Three small rotary switches in a timer each need a moving contact that joins a common pad to one of several sector pads.

Datum: rotor axis, z = 0 at the seat on the rotor, positive toward the board, mm.
- Rotor end: radius 4.9, with pegs of diameter 0.9 at (-3.4,1.2) and (-3.4,-1.2), staked over the contact to heads 1.6 across and 0.55 high. The seat is solid behind x -2.4 and hollow in front of it.
- Board pads: 1.45 to 1.55 from the seat. The common pad is touched at radius 1.8 on the +x side, the sector pads at radius 3.6, 60 degrees round from +x.
- Force on each pad 0.1 to 0.6 N.
- Signal under 1 mA at 5 V, so the contact must stay clean for years.
- Turns either way without catching on pad edges.
- 300,000 a year.

Less than 1 mA will not burn through an oxide film, so the contact is gold-plated phosphor bronze: a good spring with a clean surface. At this number a progressive die stamps it from 0.1 mm strip.

A flat foot with two 1.0 mm holes fits over the pegs. Their staked heads hold it down, as the pads' push on the fingers would otherwise tip it off the seat. From it two fingers rise at 21 degrees. The outer contact, at radius 3.6 and 60 degrees, lies at x 1.8, the same as the inner one, so both fingers have equal length. They taper from 1.6 to 0.7 mm, which spreads the bending.

The tips turn back down over a 0.5 mm radius, so a smooth crest slides over the pads. The tool bends the fingers 10 degrees further than they sit. That makes 0.6 to 0.7 mm of deflection at the pads. With 4 mm length and 1.15 mm mean width, 3EId/L³ gives about 0.3 N each, within the 0.1 to 0.6 N allowed.

The part in build123d (millimetres):

```python
"""Wiper."""

from math import cos, radians, sin
from build123d import *

def polar(radius, angle):
    return Vector(radius, 0).rotate(Axis.Z, angle)


BARREL_R = 5
WIPER_T = 0.1
WIPER_R = 0.5
WIPER_RISE = 21
FINGER_ROOT, FINGER_W, FINGER_TAIL = 1.6, 0.7, 0.5
WIPER_BACK, WIPER_FRONT, WIPER_SIDE, WIPER_BEND = -4.4, -2.4, 2.1, -2
TRACK_R, TRACK_ANGLE = 3.6, 60  # where the outer finger meets the board
CONTACT = polar(TRACK_R, TRACK_ANGLE)
FINGER_L = (CONTACT.X - WIPER_BEND - (2 * WIPER_R + WIPER_T) * sin(radians(WIPER_RISE))) / cos(radians(WIPER_RISE))
PEGS = [(-3.4, -1.2), (-3.4, 1.2)]
PEG_HOLE = 1


def wiper_outline(tip):
    """Corners of the wiper seen flat, its two tapered fingers ending at x = tip."""
    side, root, outer = FINGER_W / 2, FINGER_ROOT / 2, CONTACT.Y
    return [(WIPER_BACK, -WIPER_SIDE), (WIPER_FRONT, -WIPER_SIDE), (WIPER_FRONT, -root), (tip, -side), (tip, side),
            (WIPER_FRONT, root), (WIPER_FRONT, outer + side - FINGER_ROOT), (tip, outer - side), (tip, outer + side),
            (WIPER_BACK + 1.2, outer + side), (WIPER_BACK, WIPER_SIDE)]


bend_r = WIPER_R + WIPER_T / 2
with BuildPart() as wiper:
    with BuildSketch(Plane.XZ):
        with BuildLine():
            foot = Line((WIPER_BACK, WIPER_T / 2), (WIPER_BEND, WIPER_T / 2))
            heel = JernArc(foot @ 1, foot % 1, bend_r, WIPER_RISE)
            finger = PolarLine(heel @ 1, FINGER_L, WIPER_RISE)
            crest = JernArc(finger @ 1, finger % 1, bend_r, -2 * WIPER_RISE)
            PolarLine(crest @ 1, FINGER_TAIL, -WIPER_RISE)
        trace(line_width=WIPER_T)
    extrude(amount=BARREL_R, both=True)
    with BuildSketch():
        Polygon(wiper_outline(CONTACT.X + FINGER_TAIL + 0.2), align=None)
        with Locations(PEGS):
            Circle(PEG_HOLE / 2, mode=Mode.SUBTRACT)
    extrude(amount=BARREL_R, mode=Mode.INTERSECT)

result = wiper.part
```
